After a battery cell has been filled and charged once, its filling hole must be closed so that no electrolyte creeps up while a metal cap is welded over it. Design the piece that closes it.

Take the floor of the well round the hole as datum. The hole is 3 mm across and runs 2 mm down through aluminium. The well is 7 mm wide at its floor, and the cap's underside lies 0.8 mm above it. Below the hole at least 8 mm is free. The piece is pushed in from above by machine, must not fall through, and stays in for life. It touches carbonate solvents with a sodium salt, at -40 to 70 °C. We need 1,000,000 a year.

The piece has to seal a plain hole with nothing but its own squeeze, so it is rubber. EPDM withstands carbonate solvents. Compression moulding suits the volume, with the parting line under the head.

The stem is 3.7 mm across, squeezed 19% in the 3 mm hole. Its full diameter is 2.5 mm long, so it fills the 2 mm hole and swells out 0.5 mm beyond, which resists being pushed back. Below that, a 1.5 mm cone narrows to a 2 mm tip that enters the hole freely and centres the plug.

The head is 4.6 mm across, 0.8 mm wider than the hole all round, and stops the plug at the well's floor. At 0.6 mm thick it leaves 0.2 mm under the cap, so the cap can lie flat in its seat for welding.

The model, in build123d:

```python
"""Fill plug."""

from build123d import *

FILL_D = 3
PLUG_D, PLUG_L, PLUG_TIP, PLUG_HEAD_D, PLUG_HEAD_T = 3.7, 4, 1.5, 4.6, 0.6  # squeezed 19%
EDGE_R = 0.2
profile = [(0, -PLUG_L), (FILL_D / 3, -PLUG_L), (PLUG_D / 2, PLUG_TIP - PLUG_L), (PLUG_D / 2, 0),
                     (PLUG_HEAD_D / 2, 0), (PLUG_HEAD_D / 2, PLUG_HEAD_T), (0, PLUG_HEAD_T)]
rounded = [1]

with BuildPart() as piece:
    with BuildSketch(Plane.XZ) as section:
        Polygon(*profile, align=None)
        for corner in rounded:
            fillet(section.vertices().sort_by_distance(profile[corner])[0], EDGE_R)
    revolve(axis=Axis.Z)

result = piece.part
```
